One motor rolls a heavy robot's wrist through a spur stage and a reducer. This is the wheel on the reducer's input shaft.

- Pinion: 21 teeth, module 4, hardened, 60 mm wide. It lies 44 to 104 mm from the motor's face.
- Centre distance 210 mm.
- Shaft: 90 mm, with a key 25 x 14 that sits 9 mm deep and is 45 long. A collar stops the wheel 100 mm from the motor's face. A circlip goes in 48 mm nearer the motor.
- Torque: the motor's peak is 120 N m, in both directions, with frequent reversals.
- Speed about 660 rpm, in grease, in a closed case that tilts every way.
- Life 4,500 hours without attention.
- Three a year.

A 210 mm centre distance at module 4 leaves 84 teeth for the wheel, which makes a 4:1 stage. The wheel fills the 48 mm between collar and circlip. It then lies 52 to 100 mm from the motor's face, wholly within the pinion's width.

The tooth force is small: 120 N m / 0.042 m = 2.9 kN. Reversals and wear matter more, so it is 42CrMo4, hobbed, induction hardened and ground.

The wheel carries 480 N m at peak. That puts 10.7 kN on the key, and the 5 mm of key that stands in the wheel sees 10,700 / (45 x 5) = 47 MPa. The keyway is broached.

The body stays a plain disc of about 31 kg. Lightening holes would be one more operation, and the steel they save is worth little at three wheels a year. From keyway to tooth root there are 113 mm. Both mouths of the bore are chamfered to lead it onto the shaft.

The part in CadQuery (millimetres):

```python
"""Roll gear. z = 0 is its face at the circlip, 52 from the motor's face; z runs on toward the collar."""

import math
import cadquery as cq

LEAD_IN = 1
KEY = {90: (25, 14, 9)}  # DIN 6885: width, height, seat in the shaft
MODULE = 4
BACKLASH = 0.3
WHEEL_Z = 84
WHEEL_W = 48


def polar(r, angle):
    return cq.Vector(r * math.cos(math.radians(angle)), r * math.sin(math.radians(angle)))


def evenly(count, first=0):
    return [first + 360 * k / count for k in range(count)]


def keyway_top(d):
    return d / 2 + KEY[d][1] - KEY[d][2] + 0.3


def teeth(count):
    """The outline of the toothed rim, anticlockwise."""
    pitch = MODULE * count / 2
    base, tip, root = pitch * math.cos(math.radians(20)), pitch + MODULE, pitch - 1.25 * MODULE

    def involute(r):
        a = math.acos(base / r)
        return math.degrees(math.tan(a) - a)

    def half(r):
        return 90 / count - math.degrees(BACKLASH / 2 / pitch) + involute(pitch) - involute(r)

    foot = 1 + 18 / count  # the fillet that the hob leaves
    start, edges = root + foot, []
    radii = [start + (tip - start) * k / 4 for k in range(5)]
    heel = half(start) + math.degrees(foot / root) * 1.1
    for a in evenly(count):
        rise = [polar(r, a - half(r)) for r in radii]
        fall = [polar(r, a + half(r)) for r in radii[::-1]]
        edges += [
            cq.Edge.makeTangentArc(polar(root, a - heel), polar(1, a - heel + 90), rise[0]),
            cq.Edge.makeSpline(rise),
            cq.Edge.makeThreePointArc(rise[-1], polar(tip, a), fall[0]),
            cq.Edge.makeSpline(fall),
            cq.Edge.makeTangentArc(polar(root, a + heel), polar(1, a + heel - 90), fall[-1]),
            cq.Edge.makeThreePointArc(
                polar(root, a + heel), polar(root, a + 180 / count), polar(root, a + 360 / count - heel)
            ),
        ]
    return cq.Wire.assembleEdges(edges)


count = WHEEL_Z
width = WHEEL_W
d = 90

wheel = cq.Workplane("XY").add(teeth(count)).toPending().extrude(width)

bore = (
    cq.Workplane("XZ")
    .polyline(
        [
            (0, 0),
            (d / 2 + LEAD_IN, 0),
            (d / 2, LEAD_IN),
            (d / 2, width - LEAD_IN),
            (d / 2 + LEAD_IN, width),
            (0, width),
        ]
    )
    .close()
    .revolve(360, (0, 0, 0), (0, 1, 0))
)
keyway = cq.Workplane("XY").box(keyway_top(d), KEY[d][0], width, centered=(False, True, False))

result = wheel.cut(bore).cut(keyway)
```
